A circuit breaker needs an indicator, 200,000 a year, that shows behind a window after a trip and stays hidden when someone switches off by hand. Measured from its 2 mm pivot pin and the pole's middle plane, the window opening lies 6.9 to 8.9 mm up and from 5.1 mm left to 0.1 mm right, in a wall whose inner face is 14 mm ahead; the pin's bosses end 4.95 mm to either side, and a 0.9 N coil spring, 4.15 mm long, sits on the pin against the left one. In a trip a 1.4 mm wire end, reaching 4.8 mm right, moves from 7.7 ahead and 13.9 below to 4.3 ahead and 11.6 below, while by hand it stays over 7 mm ahead; on closing, a 2 mm cross rod moves from 1.8 ahead and 4.6 below to 5.2 ahead and 6.3 below, and must hide the indicator again.

The wire has to bring the flag out, the cross rod has to put it back, and it must stay put in between. It is moulded in orange, unfilled flame-retardant PA6, drawn along the pivot and gated into the hub.

An 11° swing is enough. The banner is 2.4 mm high and covers the 2 mm opening. Swung up, its lower front edge rises 2.5 mm and clears the opening by 0.3 mm; the lower rear edge then hangs deeper and clears it by only 0.1 mm.

The banner reaches sideways from a 1.35 mm plate that lies 3.6 to 4.95 mm right of the middle. There the wire's end overlaps the plate by 1.2 mm. A finger on the plate hangs about 1 mm behind the wire's path when the flag is hidden, so switching off by hand misses it and a trip pushes it back. The cross rod bears on the rear edge of the same lower arm.

The spring presses the plate against the right boss, and friction holds the flag either way.

The model, in CadQuery:

```python
"""Flag, showing, about its pivot: x runs to the right from the pole's middle plane, -y ahead, z up.
Only the wire's end, in a trip, reaches the finger that hangs from the plate; on closing, the cross rod wedges the lower arm ahead and so hides the flag.
What the code calls finger is the banner."""

import cadquery as cq

PITCH = 17.5
SIDE = PITCH / 2
DRAFT = 0.5
PIN_D = 2
HUB, PIN_SEAT = 4, 4.95
WINDOW = (-5.1, 7.7, 0.1, 9.7)  # opening: x, z, x, z, with z from a line 0.8 below the pivot; only the left edge is used here
FLAG_X = (3.6, PIN_SEAT)
FLAG_HUB = -0.8

plate = (
    cq.Workplane("YZ", origin=(FLAG_X[0], 0, 0))
    .polyline([(-13.8, 9.1), (-13.8, 6.7), (-12.4, 6.7), (-3.4, 0.6), (-5.8, -4.7), (-7.3, -7.5), (-7.4, -9.1), (-3.35, -10.5), (-3.35, -13.9), (-2.3, -13.8),
               (-2.1, -12.1), (-1.6, -9.9), (-5.9, -8), (-5.1, -7), (-4.2, -6), (-2.7, -3.5), (-1, -1.4), (1, 1.7), (-12, 9.1)])
    .close()
    .extrude(FLAG_X[1] - FLAG_X[0])
)
finger = (
    cq.Workplane("ZY", origin=(FLAG_X[0], 0, 0))
    .center((6.7 + 9.1) / 2, (-13.8 - 12.7) / 2)
    .rect(9.1 - 6.7, 13.8 - 12.7)
    .extrude(FLAG_X[0] - (WINDOW[0] - 0.4), taper=DRAFT)
)
hub = cq.Workplane("YZ", origin=(FLAG_X[0], 0, 0)).circle(HUB / 2).extrude(FLAG_X[1] - FLAG_X[0])
hub_boss = cq.Workplane("ZY", origin=(FLAG_X[0], 0, 0)).circle(HUB / 2).extrude(FLAG_X[0] - FLAG_HUB, taper=DRAFT)
bore = cq.Workplane("YZ").circle((PIN_D + 0.1) / 2).extrude(SIDE, both=True)

result = plate.union(finger).union(hub).union(hub_boss).cut(bore)
```
